This closes the front of a toy gripper from above. y runs along the arm from its lift axis, x across, z up; z = 0 is the seam with the housing below.

- Housing edge: half width 25 at y = 68.5, 24.4 at y = 93, front corners of radius 7. From y = 87 forward its walls are cut down to z = −9.4 to let the claws out, so the cover's rim has no edge under it there. Another cover ends at y = 65.5.
- Two claws turn on posts at x = ±8.5, y = 86.5. The posts end at z = 0 with 1.7 holes; the claw hubs, 7.4 across, end at z = −0.2.
- Two link rods lie near x = ±15, y = 74 to 89, tops at z = −1.2. They lift out of their holes after 2.4 and must stay in.
- A 5 mm LED points forward on x = 0, z = 0, its flange 5.8 across, from y = 88.5 to 89.5. Its leads go back at x = 21.

Claw tips, 46 from their posts, carry 0.5 N. 30,000 yearly.

Besides closing the nose, the cover has to keep claws, rods and LED in place, so that the child needs no extra clips. One ABS moulding does all three. It is 6.5 mm high with 1.5 mm walls and parts at the seam.

Two bosses come down to z = 0 over the posts and leave the claw hubs 0.2 mm of play. The screws that hold the cover go through them into the posts. Their heads sit deep in 4.8 mm wells, so the standard 6.5 mm screw reaches far enough.

Two ribs reach down to 0.3 mm above the link rods, far less than the 2.4 mm at which a rod would come free.

The LED's flange lies in a groove between two cross ribs, and half of its opening is in the front wall. A notch in the rear wall lets its leads through. The outer edges are rounded to 3.5 mm for small hands.

CAD program (build123d, mm):

```python
"""Nose cover."""

from functools import cache
from math import atan2, cos, degrees, radians, sin
from build123d import *

CUT = Mode.SUBTRACT


def polar(start, length, angle):
    return start[0] + length * cos(radians(angle)), start[1] + length * sin(radians(angle))


WALL, RIB, DRAFT = 1.5, 1.3, 0.6
CLEAR = 2.4
WELL = 4.8
MODULE = 0.5
Z_PINION = 8
Z_STEP_SMALL = 10
COARSE = 0.8
SHIFT, CLOSE_UP = {Z_PINION: 0.3, Z_STEP_SMALL: 0.4}, 0.05   # small pinions mesh a little closer, as their bores' play opens them


def centres(a, b, module=MODULE):
    """Between a gear of a teeth and a larger one; b = 0 gives a rack's pitch line."""
    return module * ((a + b) / 2 + SHIFT.get(a, 0)) - (CLOSE_UP if a in SHIFT else 0)


HEAD_FRONT = 65.5
HEAD_ROUND = 3.5
NOSE_X = 25
NOSE_FRONT = 93
NOSE_Z = 6.5
LEG_TOP = -centres(Z_STEP_SMALL, 0, COARSE) - 1.25 * COARSE
RACK_TOP = LEG_TOP + 2
CLAW_AT = (8.5, 86.5)
CLAW_LEVER = 9
LEVER_ANGLE = 17
CLAW_HUB = 7.4
LEVER_PIN = polar(CLAW_AT, CLAW_LEVER, LEVER_ANGLE)
LINK_T = 2
LED_Y, LED_LEAD_X = 88.5, 21.2


def outline(*corners):
    """A polygon; a third number rounds that corner."""
    turning = sum(a[0] * b[1] - a[1] * b[0] for a, b in zip(corners, corners[1:] + corners[:1]))
    with BuildSketch() as sketch:
        Polygon(*[c[:2] for c in corners][::1 if turning > 0 else -1], align=None)
        for x, y, radius in (c for c in corners if len(c) == 3):
            fillet(sketch.vertices().sort_by_distance((x, y, 0))[0], radius)
    return sketch.sketch


def both_sides(*corners):
    """An outline from its right half, listed toward +y."""
    return outline(*corners, *[(-c[0], *c[1:]) for c in reversed(corners) if c[0]])


def oblong(x0, x1, y0, y1):
    return outline((x0, y0), (x1, y0), (x1, y1), (x0, y1))


def disc(x, y, d):
    with BuildSketch() as sketch:
        with Locations((x, y)):
            Circle(d / 2)
    return sketch.sketch


def inset(shape, by):
    with BuildSketch() as sketch:
        add(shape)
        offset(amount=-by, kind=Kind.INTERSECTION)
    return sketch.sketch


def prism(sketch, z0, z1, draft=DRAFT, edge=0):
    """A sketch drawn from z0 to z1, narrowing by the draft as it goes; edge rounds the far end."""
    with BuildPart() as part:
        extrude(sketch, abs(z1 - z0), taper=draft)
        if edge:
            fillet(part.faces().sort_by(Axis.Z)[-1].edges(), edge)
    return (part.part if z1 > z0 else part.part.mirror(Plane.XY)).moved(Pos(0, 0, z0))


def pad(sketch, z0, z1, draft=DRAFT, edge=0):
    add(prism(sketch, z0, z1, draft, edge))


def pocket(sketch, z0, z1, draft=DRAFT, edge=0):
    add(prism(sketch, z0, z1, draft, edge), mode=CUT)


def turned(*points):
    """A solid of revolution about z through (radius, z) points."""
    with BuildPart() as part:
        revolve(Plane.XZ * outline(*points), Axis.Z)
    return part.part


def ends(width, start, end):
    """The two corners on the right side and the two on the left side of a strip, looking from start to end."""
    angle = degrees(atan2(end[1] - start[1], end[0] - start[0]))
    return [polar(p, width / 2, angle + turn) for p, turn in ((start, -90), (end, -90), (end, 90), (start, 90))]


def strip(width, start, end):
    return outline(*ends(width, start, end))


UPRIGHT = Plane((0, 0, 0), x_dir=(1, 0, 0), z_dir=(0, -1, 0))   # a sketch on it has x and z; it is drawn toward -y


def nose_outline():
    return both_sides((NOSE_X + 0.1, HEAD_FRONT + 0.1, 4), (NOSE_X - 0.6, NOSE_FRONT, 7))


CLAW_SPOTS = [(s * CLAW_AT[0], CLAW_AT[1]) for s in (1, -1)]


def led_seat():
    return UPRIGHT * turned((0, -LED_Y + 5), (2, -LED_Y + 5), (2, -LED_Y + 0.05), (3, -LED_Y + 0.05), (3, -LED_Y - 1.05), (2.55, -LED_Y - 1.05), (2.55, -NOSE_FRONT - 1), (0, -NOSE_FRONT - 1))


def led_saddle(root):
    """Adds the two ribs between which the LED's flange lies."""
    for y in (LED_Y - 1.45, LED_Y + 1.05):
        pad(oblong(-4.3, 4.3, y, y + 1.4), root, 0)
    add(led_seat(), mode=CUT)


def nose_rooms():
    return [prism(inset(nose_outline(), WALL), 0, NOSE_Z - WALL, edge=HEAD_ROUND - WALL),
            prism(oblong(LED_LEAD_X - 2.5, LED_LEAD_X + 1.5, HEAD_FRONT - 1, HEAD_FRONT + 3.5), 0, 2.9, 0), led_seat()]


def nose_wells():
    return [prism(disc(*spot, WELL), NOSE_Z, WALL) for spot in CLAW_SPOTS]


@cache
def make_nose_cover():
    roof = NOSE_Z - WALL
    with BuildPart() as part:
        pad(nose_outline(), 0, NOSE_Z, edge=HEAD_ROUND)
        add(nose_rooms(), mode=CUT)
        for s, spot in zip((1, -1), CLAW_SPOTS):
            pad(disc(*spot, CLAW_HUB), roof, 0)
            pocket(disc(*spot, CLEAR), 0, 2, 0)
            pad(strip(RIB, (s * 14.8, HEAD_FRONT + 8.5), (s * 16.8, LEVER_PIN[1] - 1)), roof + 0.3, RACK_TOP + LINK_T + 0.35)   # keeps the link rod down
        add(nose_wells(), mode=CUT)
        led_saddle(roof)
    return part.part


result = make_nose_cover()
```
